Design the right-hand front door of an electrical cabinet, 200 a year. The datum is the cabinet's middle line and the floor; depth runs back from the door's face.

- The opening is 160 to 665 mm high and ends at a post at x 428. In front of the door's face, a side cheek stands at x 426. The left door starts at x −2.
- Pivots are 8 mm shoulder screws, top and bottom, at x 410 and 13 mm deep. The door opens at least 90°.
- A flush latch centred at x 35, z 415 needs a 22 × 60 mm opening and M4 screws 78 mm apart.
- A magnet at the middle, 24 mm deep, needs steel to pull on.
- A tinted pane, 198 × 362 × 3 mm, is bonded behind the face at x 164, z 410.
- Rear fans draw air in through the door, low down.
- An M5 earth stud goes in the lower edge at x 385.

Indoor workshop use, painted.

A flat sheet this size would flap, so the door is a folded tray of 1.5 mm DC01, 418 × 499 mm and 24 mm deep. It leaves 3 mm above and below.

The pivots go through 8.3 mm holes in the top and bottom flanges. The front corner beside them lies 10 mm out and 13 mm forward, so it swings on a 16.4 mm radius. The post is 18 mm away and the corner passes. At 90° the door's face stands at x 423, 3 mm clear of the cheek.

Along the meeting edge the flange folds back inward by 18 mm. This lip lies at the magnet's depth and gives it steel to hold. It ends 4 mm short of the latch's body.

The pane's opening is 168 × 332 mm, which leaves a 15 mm border for bonding. Below it, 53 slots of 3 × 32 mm let in air through about 5,000 mm² and keep fingers out.

All openings but the earth stud's drilled hole are laser-cut in the flat. Relieved corners let the four flanges fold without welding, and powder coat finishes it. The earth stud and the steel round it are masked, so that the earth terminal sits on bare metal.

CAD program (CadQuery, mm):

```python
"""Right door. The origin is the middle of its face; x runs toward the meeting edge, y up and z back into the cabinet."""

import cadquery as cq

UP = (0, 0, 1)
LEFT = (-1, 0, 0)
RIGHT = (1, 0, 0)
FRONT = (0, -1, 0)
BACK = (0, 1, 0)
SIDES = (-1, 1)
CLEAR = {3: 3.4, 4: 4.5, 5: 5.5, 6: 6.6, 8: 9}
STUD = (5, 12)  # earth studs
UNDERSIDE = 120
BAND_LOW = 665
PANEL_T = 1.5
RAIL_H = 40
RAIL_TOP = UNDERSIDE + RAIL_H
DOOR_Y, DOOR_DEEP, DOOR_X, DOOR_GAP = 125, 24, (2, 420), 3
DOOR_Z = (RAIL_TOP + DOOR_GAP, BAND_LOW - DOOR_GAP)
PIVOT_X, PIVOT_Y = 410, 138
WINDOW = (168, 332)
WINDOW_AT = (164, 410)
DOOR_VENTS, DOOR_VENT_Z = [(46, 41), (304, 8), (364, 4)], 206  # first slot and count of each group
VENT = (3, 32)
DOOR_VENT_PITCH = 6
LATCH_AT = (35, 415)
LATCH_SCREW = 39
DOOR_LIP = 18  # folded back along the meeting edge, for the magnet to hold
DOOR_STUD_X = 385


def flange(way, reach, length, deep, t, lip=0):
    """A flange that rises along z at that reach, with an inside radius of t at its bends."""
    edge = 2 * t
    plane = cq.Plane(origin=(0, 0, 0), xDir=way, normal=cq.Vector(*way).cross(cq.Vector(*UP)))
    section = (
        cq.Workplane(plane)
        .moveTo(reach - edge - t, 0)
        .lineTo(reach - edge, 0)
        .tangentArcPoint((reach, edge), relative=False)
    )
    if lip:
        section = (
            section.lineTo(reach, deep - edge)
            .tangentArcPoint((reach - edge, deep), relative=False)
            .lineTo(reach - lip, deep)
            .lineTo(reach - lip, deep - t)
            .lineTo(reach - edge, deep - t)
            .tangentArcPoint((reach - t, deep - edge), relative=False)
        )
    else:
        section = section.lineTo(reach, deep).lineTo(reach - t, deep)
    return (
        section.lineTo(reach - t, edge)
        .tangentArcPoint((reach - edge, t), relative=False)
        .lineTo(reach - edge - t, t)
        .close()
        .extrude(length / 2, both=True)
    )


def tray(w, h, deep, t, lipped=None):
    """A folded tray on z = 0 with flanges that rise along z, relieved at the corners; the lipped one folds back inward."""
    x, y = w - 4 * t, h - 4 * t
    body = cq.Workplane("XY").rect(x, y).extrude(t)
    for way in (RIGHT, BACK, LEFT, FRONT):
        reach, span = (w / 2, y) if way[0] else (h / 2, x)
        body = body.union(flange(way, reach, span - t, deep, t, DOOR_LIP if way == lipped else 0))
    return body


DOOR_W, DOOR_H = DOOR_X[1] - DOOR_X[0], DOOR_Z[1] - DOOR_Z[0]
DOOR_MID = (sum(DOOR_X) / 2, sum(DOOR_Z) / 2)


def on_door(x, z):
    """A point of the cabinet's front, x from its middle, as it lies on the door."""
    return (DOOR_MID[0] - x, z - DOOR_MID[1])


def opening(w, h, radius, at):
    """A cutter through the panel with rounded corners."""
    return cq.Workplane("XY").moveTo(*at).rect(w, h).extrude(PANEL_T).edges("|Z").fillet(radius)


vents = [on_door(first + DOOR_VENT_PITCH * k, DOOR_VENT_Z) for first, count in DOOR_VENTS for k in range(count)]
pivot = (on_door(PIVOT_X, 0)[0], PIVOT_Y - DOOR_Y)
door_stud = (on_door(DOOR_STUD_X, 0)[0], PIVOT_Y - DOOR_Y)
x, y = on_door(*LATCH_AT)

bottom = cq.Workplane("XZ", origin=(0, -DOOR_H / 2, 0))

leaf = (
    tray(DOOR_W, DOOR_H, DOOR_DEEP, PANEL_T, lipped=RIGHT)
    .cut(opening(*WINDOW, 18, on_door(*WINDOW_AT)))
    .cut(cq.Workplane("XY").pushPoints(vents).slot2D(VENT[1], VENT[0], 90).extrude(PANEL_T))
    .cut(bottom.moveTo(*pivot).circle(8.3 / 2).extrude(-DOOR_H))
    .cut(bottom.moveTo(*door_stud).circle(STUD[0] / 2).extrude(-PANEL_T))
    .cut(opening(22.5, 60.5, 2, (x, y)))
    .cut(
        cq.Workplane("XY")
        .pushPoints([(x, y + s * LATCH_SCREW) for s in SIDES])
        .circle(CLEAR[4] / 2)
        .extrude(PANEL_T)
    )
)

result = leaf
```
